This part is a fixed finger that stands on the upper side frame of a small competition robot and nudges or catches models as the robot drives past. It stands on one upright cross axle, 4.8 mm over the tips with 1.8 mm arms, which rises 7.8 mm from the seat; neighbouring pieces stand on the same line, on axles 16 mm in front and behind, and their near ends are 12.2 mm from this axle. The finger should reach at least 20 mm above the seat. A push of up to 5.3 N may act at the tip, fore and aft. Pupils fit and remove it by hand; 100,000 a year.

A push at the tip bends the finger most at its foot, so the blade is deep there and tapers along a curved edge to about 3 mm at the tip. It stands 25.9 mm above the seat and is 4 mm thick. Its depth lies fore and aft, in line with the push. At its root it reaches 11.6 mm behind the axle, which leaves 0.6 mm to the next piece.

The foot is a block 7.6 × 7.8 mm, which leaves at least 1.3 mm of wall beside the socket. Its cross socket is 7.9 mm deep and closed at the top. It is tightest there, 0.04 mm under the axle, and opens toward the mouth, so the axle starts easily and is gripped at its end.

ABS is stiff enough, and springs a little for the push fit. The mould parts through the middle of the blade, and one slide draws the socket.

The model, in build123d:

```python
"""Tooth. Its socket lies along x, and the blade rises toward +x. The seat is at x = -3.9, and +y points aft."""

from functools import cache
from build123d import *

PITCH = 8
BEAM_W = 7.6  # the width of the foot
BEAM_T = 7.8
DRAFT, GRIP_DRAFT = 1, 0.6
AXLE, AXLE_ARM = 4.8, 1.8
AXLE_GRIP, SOCKET_GRIP = 0.02, 0.04  # a hand's push fit, tuned in the moulds to 0.01; a socket grips only the axle's end
TOOTH_HIGH, TOOTH_BLADE = 26, 4
X, Y, Z = Vector(1, 0, 0), Vector(0, 1, 0), Vector(0, 0, 1)


def drafted(outline, start, end, angle=DRAFT):
    """The outline drawn out from height start to height end, narrowing by the draft."""
    neutral = Plane((0, 0, start), z_dir=Z if end > start else -Z)
    prisms = [Solid.extrude(Pos(Z=start) * face, Z * (end - start)) for face in outline.faces()]
    return Part([p.draft([f for f in p.faces() if abs(f.normal_at().Z) < 0.1], neutral, angle) for p in prisms])


def figure(*points):
    """A closed polygon that faces +z."""
    area = sum(a[0] * b[1] - a[1] * b[0] for a, b in zip(points, points[1:] + points[:1]))
    with BuildSketch() as sketch:
        Polygon(*(points if area > 0 else points[::-1]), align=None)
    return sketch.sketch


def cross(grip=0):
    with BuildSketch() as sketch:
        Rectangle(AXLE + 1, AXLE_ARM - grip)
        Rectangle(AXLE_ARM - grip, AXLE + 1)
        Circle((AXLE - grip) / 2, mode=Mode.INTERSECT)
    return sketch.sketch


@cache
def axle_hole(up=PITCH / 2, down=PITCH / 2, grip=AXLE_GRIP):
    """A cross hole that grips at z = 0 and opens toward both mouths."""
    with BuildPart() as hole:
        for end in filter(None, (up, -down)):
            add(drafted(cross(grip), 0, end, -GRIP_DRAFT))
    return hole.part


r, base = BEAM_W / 2, PITCH / 2 + 1.2
with BuildPart() as tooth:
    add(drafted(figure((-BEAM_T / 2, -r), (base, -r), (base, r), (-BEAM_T / 2, r)), 0, BEAM_T / 2))
    with BuildSketch(mode=Mode.PRIVATE) as blade:
        with BuildLine():
            Polyline((0, 2 * r + 4), (-3, 2 * r + 4), (-3, 0.2 - r), (TOOTH_HIGH - PITCH / 2, 0.2 - r), (TOOTH_HIGH - PITCH / 2, -0.5))
            RadiusArc((TOOTH_HIGH - PITCH / 2, -0.5), (0, 2 * r + 4), 45)
        make_face()
    add(drafted(blade.sketch, 0, TOOTH_BLADE / 2))
    mirror(about=Plane.XY)
    with Locations(Plane(X * PITCH / 2, Y, -X)):
        add(axle_hole(PITCH + 1, 0, SOCKET_GRIP), mode=Mode.SUBTRACT)

result = tooth.part
```
